The foot carries a rover's wheel drive at the end of a sloping leg. Take the axle, at the foot's inner face, as datum. The drive sits in a 46 mm tube, 108 mm long, running outboard from there, with two 8 x 8 mm notches in its inner end, fore and aft. The leg is a square tube, 21 mm inside and 25 outside, rising inboard at 45 degrees; its end is centred 13.6 mm outboard and 94.3 mm up. The leg has an M5 cross hole 20 mm from its end, and screw holes 8 mm from it. An encoder cover and a cable clamp fasten to the foot. The wheel pushes up with 265 N, 142 mm outboard, and the motor twists with 10 N m. Four a year, for dry sand.

A round clamp and a square plug at 45 degrees in one piece would need several set-ups on a mill, and four a year pay for no mould. I sinter it solid in PA12, standing on its sleeve so that the bore comes out round.

The sleeve is 62 mm long and 54 mm across, slit below and closed by three M3 screws with nut traps. Friction need not hold the torque: two keys enter the tube's notches, at 10,000 / (2 x 22) = 227 N each, or about 16 MPa.

The plug is 20.5 mm square and 30 mm long. At its root 265 x 128 mm gives 34 N m and 24 MPa. The motor's 10 N m also drives the tread along the ground with 10,000 / 105 = 95 N, and that acts 232 mm from the root, measured along the plug's axis: 22 N m sideways, or 15 MPa more. One corner of the root then bears 39 MPa, four fifths of the nylon's 48, with nothing yet allowed for the sharp edge there. A 4 mm saddle under the leg, with its own screw, helps there. This is the joint to load-test first, with both loads on at once and before the rover drives.

CAD program (CadQuery, mm):

```python
"""Foot. Plugs into the leg, and clamps and keys the motor tube; the origin lies on the axle in its inner face."""

import math
import cadquery as cq

TRACK = 610
TYRE_D = 210
WHEEL_Y = TRACK / 2
AXLE_Z = TYRE_D / 2
SHEET = 2.5
CLEAR = {2.5: 2.9, 3: 3.4, 4: 4.5, 5: 5.3, 6: 6.6, 8: 9}  # ISO 273
RIM_T = 2
WEB_OFFSET = 13  # inboard of the tyre's middle
HUB_L = 16
HUB_GAP = 6
GEARHEAD_D = 42
GEARHEAD_L = 45
WHEEL_CAN_L = 60
TUBE_D = 46
TUBE_L = GEARHEAD_L + WHEEL_CAN_L
TUBE_NOTCH = 8
GEARHEAD_Y = WHEEL_Y - WEB_OFFSET - RIM_T - HUB_L - HUB_GAP
ARCH_Z = 314
ARCH_HALF = 85
LEG, LEG_WALL, LEG_L, LEG_SLOPE, LEG_GAP = 25, 2, 142, 45, 3
LEG_TOP_Z = ARCH_Z - SHEET - LEG_GAP
PLUG_BOLT_S = 122
PLUG_SCREW_S = 134
PLUG_SCREW_X, PLUG_L, PLUG_W = 6.5, 30, LEG - 2 * LEG_WALL - 0.5
FOOT_Y = GEARHEAD_Y - TUBE_L
FOOT_W, FOOT_DEPTH, CLAMP_D, CLAMP_L, SADDLE = 28, 35, 54, 62, 4
PINCH_W, PINCH_Z, PINCH_YS = 20, -29, (10, 31, 52)
LEAD_CLAMP_Z = 60
LEAD_CLAMP_X = 7.5
CAP_SCREW = (6, 28)


def polar(radius, angle):
    return radius * math.cos(math.radians(angle)), radius * math.sin(math.radians(angle))


def on_leg(s, n=0):
    """y and z of the point s down the leg and n out of its upper face."""
    c, d = polar(1, LEG_SLOPE)
    return ARCH_HALF + s * c + n * d, LEG_TOP_Z - s * d + n * c


LEG_PLACE = cq.Location((0, ARCH_HALF - FOOT_Y, LEG_TOP_Z - AXLE_Z), (1, 0, 0), -LEG_SLOPE)

outer = FOOT_Y + FOOT_DEPTH
heel = on_leg(LEG_L)[1] - (on_leg(LEG_L)[0] - FOOT_Y)
foot = (
    cq.Workplane("YZ", origin=(0, -FOOT_Y, -AXLE_Z))
    .polyline([(FOOT_Y, AXLE_Z), (outer, AXLE_Z), (outer, sum(on_leg(0)) - outer), on_leg(LEG_L), (FOOT_Y, heel)])
    .close()
    .extrude(FOOT_W / 2, both=True)
    .edges("not |X")
    .filter(lambda e: e.Center().y > FOOT_DEPTH * 0.7)
    .chamfer(1)
)

# clamp sleeve
lug_h = 4.5 - PINCH_Z
lug = (
    cq.Workplane("XZ")
    .center(0, -lug_h / 2)
    .rect(PINCH_W, lug_h)
    .extrude(-CLAMP_L)
    .edges("|Y")
    .fillet(1)
)
foot = (
    foot.union(cq.Workplane("XZ").circle(CLAMP_D / 2).extrude(-CLAMP_L))
    .union(lug)
    .cut(cq.Workplane("XZ").circle(TUBE_D / 2).extrude(-CLAMP_L))
    .faces(">Y")
    .edges("%CIRCLE")
    .filter(lambda e: abs(e.radius() - TUBE_D / 2) < 0.01)
    .chamfer(0.8)
)

# keys
keys = (
    cq.Workplane("XZ")
    .rect(TUBE_D + 2, TUBE_NOTCH - 0.4)
    .extrude(-TUBE_NOTCH)
    .cut(cq.Workplane("XZ").circle(GEARHEAD_D / 2 + 0.2).extrude(-TUBE_NOTCH))
)
foot = foot.union(keys)

# slit
slit = cq.Workplane("XY").box(2, 3 * CLAMP_L, CLAMP_D, centered=(True, True, False)).translate((0, 0, -CLAMP_D))
foot = foot.cut(slit)

# nut traps
pinch_points = [(y, PINCH_Z) for y in PINCH_YS]
nut_traps = (
    cq.Workplane("YZ", origin=(-PINCH_W / 2, 0, 0))
    .pushPoints(pinch_points)
    .polygon(6, 2 * 2.9 / math.cos(math.radians(30)))
    .extrude(3)
)
pinch_holes = cq.Workplane("YZ").pushPoints(pinch_points).circle(CLEAR[3] / 2).extrude(PINCH_W, both=True)
foot = foot.cut(nut_traps).cut(pinch_holes)

# plug, drawn in the leg's frame: y down the leg, z out of its upper face
plug = (
    cq.Workplane("XZ", origin=(0, LEG_L, -LEG / 2))
    .rect(PLUG_W, PLUG_W)
    .extrude(PLUG_L)
    .edges("|Y")
    .fillet(1.5)
    .faces("<Y")
    .edges()
    .chamfer(1)
    .cut(cq.Workplane("YZ", origin=(0, PLUG_BOLT_S, -LEG / 2)).circle(CLEAR[5] / 2).extrude(FOOT_W, both=True))
    .cut(
        cq.Workplane("XY")
        .pushPoints([(-PLUG_SCREW_X, PLUG_SCREW_S), (PLUG_SCREW_X, PLUG_SCREW_S)])
        .circle(1.4)
        .extrude(-11)
    )
    .cut(cq.Workplane("XY", origin=(0, PLUG_SCREW_S, -LEG)).circle(1.4).extrude(11))
)

# saddle under the leg
saddle = (
    cq.Workplane("XY")
    .box(FOOT_W, 17, SADDLE - 0.1, centered=(True, False, False))
    .translate((0, LEG_L + 3 - 17, -LEG - SADDLE))
    .cut(cq.Workplane("XY", origin=(0, PLUG_SCREW_S, -LEG - SADDLE)).circle(1.9).extrude(SADDLE))
)
foot = foot.union(cq.Workplane(obj=plug.val().moved(LEG_PLACE)))
foot = foot.union(cq.Workplane(obj=saddle.val().moved(LEG_PLACE)))

lead_holes = (
    cq.Workplane("XZ")
    .pushPoints([(side * LEAD_CLAMP_X, LEAD_CLAMP_Z) for side in (-1, 1)])
    .circle(1.15)
    .extrude(-9)
)
foot = foot.cut(lead_holes)
for side in (-1, 1):
    foot = foot.cut(cq.Workplane("YZ", origin=(side * FOOT_W / 2, *CAP_SCREW)).circle(1.15).extrude(9, both=True))

result = foot
```
